- Job: hold either end of a 610 mm server rail to a rack post, at the front or rear, left or right.
- Datum: x from the post's face, z outwards from the rail's back plane, y from its centreline.
- Post: EIA-310 holes at y ±15.875 or, where the rail sits across two units, ±6.35, all at z 7; screws come through the post. Stay within one unit, 44.45 mm, on its face.
- Posts stand 660 to 990 mm apart.
- Rail: 45 mm wide, widest 6 mm in front of its back plane. It has 4.5 mm slots and holes for M4 screws, the first 7 mm from its front end and the last about 50 mm from its rear end; nuts go on the outside.
- Between post and rail, moving members pass 1.65 mm in front of the back plane.
- Load: 270 N vertically at the front post, with the chassis right out.
- Dry room.
- Quantity: 120,000 a year.

At 120,000 a year one symmetrical stamping for all four corners pays for a progressive die. I use 1.5 mm DC01, zinc plated.

In the deepest rack each end of a centred rail stands 190 mm from its post. A length of 265 mm leaves 75 mm on the rail, and three 4.5 mm slots cover the settings between. In the shallowest rack the rail's end comes up to the step, 25 mm from the post.

The lips stand 45.6 mm apart and reach 6.5 mm forward, just past the rail's widest line, so they cradle it against tilting. The foot steps 1 mm forward, which still clears the moving members by 0.65 mm.

The flange is 44.4 mm high. Its four M5 holes are tapped in extruded collars, giving 2.5 mm of thread, about three pitches, in 1.5 mm sheet. In the deepest rack the lipped section at the rail's end sees at most 270 N × 190 mm / 970 mm³ = 53 MPa.

CAD program (CadQuery, mm):

```python
"""Bracket. x and y are the brief's; z starts at the lips' edges, so the rail's back plane lies at z 6.5."""

from math import cos, radians, sin
import cadquery as cq

SLOT_W = 4.5  # clearance for M4, ISO 273
BRACKET_L, BRACKET_W, BRACKET_H, BRACKET_T, BRACKET_R = 265, 48.6, 8, 1.5, 1.5
BRACKET_Z = BRACKET_H - BRACKET_T
BRACKET_SLOTS = [(82.5, 55), (162.5, 85), (238, 45)]
STEP_X, STEP_H, STEP_ANGLE = 25, 1, 22  # the slide's ends come up to the steps, so the posts stand 660 apart or more
RELIEF_X, LIP_X, RELIEF_Y, RELIEF_R = 28, 34.5, 20.4, 0.8
FLANGE_W, FLANGE_H, FLANGE_R = 44.4, 17, 2  # within one unit of EIA-310
RACK_HOLES, RACK_HOLE_H = (-15.875, -6.35, 6.35, 15.875), 8  # EIA-310: 31.75 and 12.7 apart
RACK_THREAD, COLLAR_H = 5, 1  # M5 in extruded collars


def joggle(t, radius, angle, rise):
    """The width that a step takes, with its two bends and the sloped flat between them."""
    a, radii = radians(angle), 2 * radius + t
    flat = (rise - radii * (1 - cos(a))) / sin(a)
    return radii * sin(a) + flat * cos(a)


STEP_W = joggle(BRACKET_T, BRACKET_R, STEP_ANGLE, STEP_H)
BRACKET_BEND = BRACKET_R + BRACKET_T

foot_z = BRACKET_Z - STEP_H

# channel with a lip down each side
channel = (
    cq.Workplane("XY", origin=(LIP_X, 0, 0))
    .box(BRACKET_L - LIP_X, BRACKET_W, BRACKET_H, centered=(False, True, False))
    .edges("|X and >Z")
    .fillet(BRACKET_BEND)
)
inside = (
    cq.Workplane("XY", origin=(LIP_X, 0, 0))
    .box(BRACKET_L - LIP_X, BRACKET_W - 2 * BRACKET_T, BRACKET_Z, centered=(False, True, False))
    .edges("|X and >Z")
    .fillet(BRACKET_R)
)
channel = channel.cut(inside)

# neck between the reliefs
neck_plane = cq.Workplane("XY", origin=((RELIEF_X + LIP_X) / 2, 0, BRACKET_Z))
relief_y = RELIEF_Y + FLANGE_W / 2
reliefs = (
    neck_plane.pushPoints([(0, -relief_y), (0, relief_y)])
    .rect(LIP_X - RELIEF_X, FLANGE_W)
    .extrude(BRACKET_T)
    .edges("|Z")
    .fillet(RELIEF_R)
)
neck = (
    neck_plane.rect(LIP_X - RELIEF_X, BRACKET_W - 2 * BRACKET_BEND)
    .extrude(BRACKET_T)
    .cut(reliefs)
)

# stepped foot and flange, drawn from the underside round to the top
s, c = sin(radians(STEP_ANGLE)), cos(radians(STEP_ANGLE))
step_end = STEP_X - STEP_W
upper_z = BRACKET_Z - BRACKET_R  # centre of the bend at the top of the step
lower_z = foot_z + BRACKET_BEND  # centre of the bends at the foot
foot = (
    cq.Workplane("XZ")
    .moveTo(RELIEF_X, BRACKET_Z)
    .lineTo(STEP_X, BRACKET_Z)
    .tangentArcPoint((STEP_X - BRACKET_R * s, upper_z + BRACKET_R * c), relative=False)
    .lineTo(step_end + BRACKET_BEND * s, lower_z - BRACKET_BEND * c)
    .tangentArcPoint((step_end, foot_z), relative=False)
    .lineTo(BRACKET_BEND, foot_z)
    .tangentArcPoint((0, lower_z), relative=False)
    .lineTo(0, foot_z + FLANGE_H)
    .lineTo(BRACKET_T, foot_z + FLANGE_H)
    .lineTo(BRACKET_T, lower_z)
    .tangentArcPoint((BRACKET_BEND, foot_z + BRACKET_T), relative=False)
    .lineTo(step_end, foot_z + BRACKET_T)
    .tangentArcPoint((step_end + BRACKET_R * s, lower_z - BRACKET_R * c), relative=False)
    .lineTo(STEP_X - BRACKET_BEND * s, upper_z + BRACKET_BEND * c)
    .tangentArcPoint((STEP_X, BRACKET_H), relative=False)
    .lineTo(RELIEF_X, BRACKET_H)
    .close()
    .extrude(FLANGE_W / 2, both=True)
    .edges("|X and >Z")
    .fillet(FLANGE_R)
)

bracket = channel.union(neck).union(foot)

# slots on the centre line, each given as (centre, length)
for x, length in BRACKET_SLOTS:
    bracket = bracket.cut(
        cq.Workplane("XY").center(x, 0).slot2D(length, SLOT_W).extrude(BRACKET_H)
    )

rack_holes = cq.Workplane("YZ").pushPoints([(y, foot_z + RACK_HOLE_H) for y in RACK_HOLES])
collars = rack_holes.circle((RACK_THREAD + BRACKET_T) / 2).extrude(BRACKET_T + COLLAR_H)
threads = rack_holes.circle(RACK_THREAD / 2).extrude(BRACKET_T + COLLAR_H)

result = bracket.union(collars).cut(threads)
```
